A floor robot's battery must not rattle in its bay. It is pushed in from below and held up by a cover.

1. The pack weighs 200 g. It is 137.6 mm long and 19 mm wide, with a rounded top of 9.2 mm radius.
2. With the cover shut, 1.3 mm remain between the crest of the pack and the bay's flat roof.
3. Two blocks hang from the roof beside the crest and leave 83 mm free between them.
4. The part must stay in the bay when the pack is changed, and make up for tolerances of a few tenths.
5. 50,000 a year.

A gap of 1.3 mm that varies by some tenths calls for something soft, so I fill it with foam 2 mm thick, squeezed by 0.7 mm at the crest. It is glued to the roof, so it stays there when the pack comes out.

The pack's top is round, and the gap grows to 2 mm about 3.8 mm to each side of the crest. Only a band 7.6 mm wide can press at all, and a strip 10 mm wide covers it with something over for careless placing. A length of 70 mm leaves 6.5 mm to the block at each end.

The shape is a plain rectangle, with corners rounded by 0.5 mm, die-cut from sheet.

CAD program (FreeCAD, mm):

```python
"""Battery pad."""

import FreeCAD as App
import Part
from FreeCAD import Vector

PACK_PAD = (70, 10, 2)


def centred(w, h, z0, z1, r):
    """A box centred on the origin in x and y, from z0 to z1, with its upright edges rounded."""
    box = Part.makeBox(w, h, z1 - z0, Vector(-w / 2, -h / 2, z0))
    upright = [e for e in box.Edges if e.BoundBox.ZLength > (z1 - z0) / 2]
    return box.makeFillet(r, upright)


foam = centred(*PACK_PAD[:2], 0, PACK_PAD[2], r=0.5)

result = foam
Part.show(result)
```
